Inside a fused switch, the handle's vertical pivot must do two jobs at its lower end: drive the switch, and keep the door from opening unless the handle is OFF. One part does both.

Datum: the pivot's axis at OFF; x right, y to the rear.

- The pivot ends in a spigot 15 mm across, with flats 11 mm apart square to x, and 4.3 mm long.
- It turns 60° anticlockwise, seen from above.
- A hanging pin with a 5 mm shank sits at radius 70, 30° forward of x at OFF. A fork loads it with up to 200 N in mid-swing, about 9 mm below the arm.
- The door's catch stands at x = 5 to 7.3, with its front face at y = −57.2. It moves forward when the door is pulled. It must be free at OFF and blocked from 6° to 60°.
- The door's inner face is at y = −83.

Both jobs lie in one plane, so a flat plate does them: a hub, a spoke to the pin, and a second spoke that ends in a curved horn. It is laser-cut from 2.28 mm S235, and the spigot stands 2 mm proud for a fillet weld. Arm and pivot are zinc plated together after welding.

The pin's spoke is 20 mm wide. At the hub's edge, 54 mm from the pin, 200 N bends it with 200 × 54 / (2.28 × 20² / 6) = 71 MPa. The low point of contact adds a twist of about 58 MPa in shear, which S235 also stands.

The horn is an arc about the pivot, from radius 58 to 70, so its distance from the catch stays the same at every angle. It starts just beside the catch at OFF, and its 64° are enough to stay in front of it until the handle reaches ON. The double-D hole fixes the angle between arm and handle.

CAD program (build123d, mm):

```python
"""Inner arm. Welded to the pivot. Its pin drives the fork; from 6 degrees off OFF its horn stands in front of the door catch."""

from math import cos, radians, sin
from build123d import *

def polar(radius, angle):
    return radius * cos(radians(angle)), radius * sin(radians(angle))


PLATE = 2.28
PLAY = 0.2
SHANK = 5
HANDLE_SWING = 60
SPIGOT_D = 15
SPIGOT_FLATS = 11
ARM_RADIUS, HORN, HORN_ANGLES = 70, (58, 70), (203, 267)
ARM_PIN = polar(ARM_RADIUS, -HANDLE_SWING / 2)


def holes(points, d):
    with Locations(*points):
        Circle(d / 2, mode=Mode.SUBTRACT)


def arc_slot(radius, start, span, width, mode=Mode.SUBTRACT):
    with BuildLine(mode=Mode.PRIVATE):
        arc = CenterArc((0, 0), radius, start, span)
    SlotArc(arc, width, mode=mode)


def double_d(d, flats):
    with BuildSketch() as sketch:
        Circle(d / 2)
        Rectangle(flats, d + 1, mode=Mode.INTERSECT)
    return sketch.sketch


horn, (spoke, tip) = sum(HORN) / 2, HORN_ANGLES
with BuildPart() as arm:
    with BuildSketch():
        Circle(16)
        SlotCenterPoint(Vector(ARM_PIN) / 2, ARM_PIN, 20)
        SlotCenterPoint(polar(horn / 2, spoke), polar(horn, spoke), 16)
        arc_slot(horn, spoke, tip - spoke, HORN[1] - HORN[0], Mode.ADD)
        add(double_d(SPIGOT_D + PLAY, SPIGOT_FLATS + PLAY), mode=Mode.SUBTRACT)
        holes([ARM_PIN], SHANK + PLAY)
    extrude(amount=PLATE)

result = arm.part
```
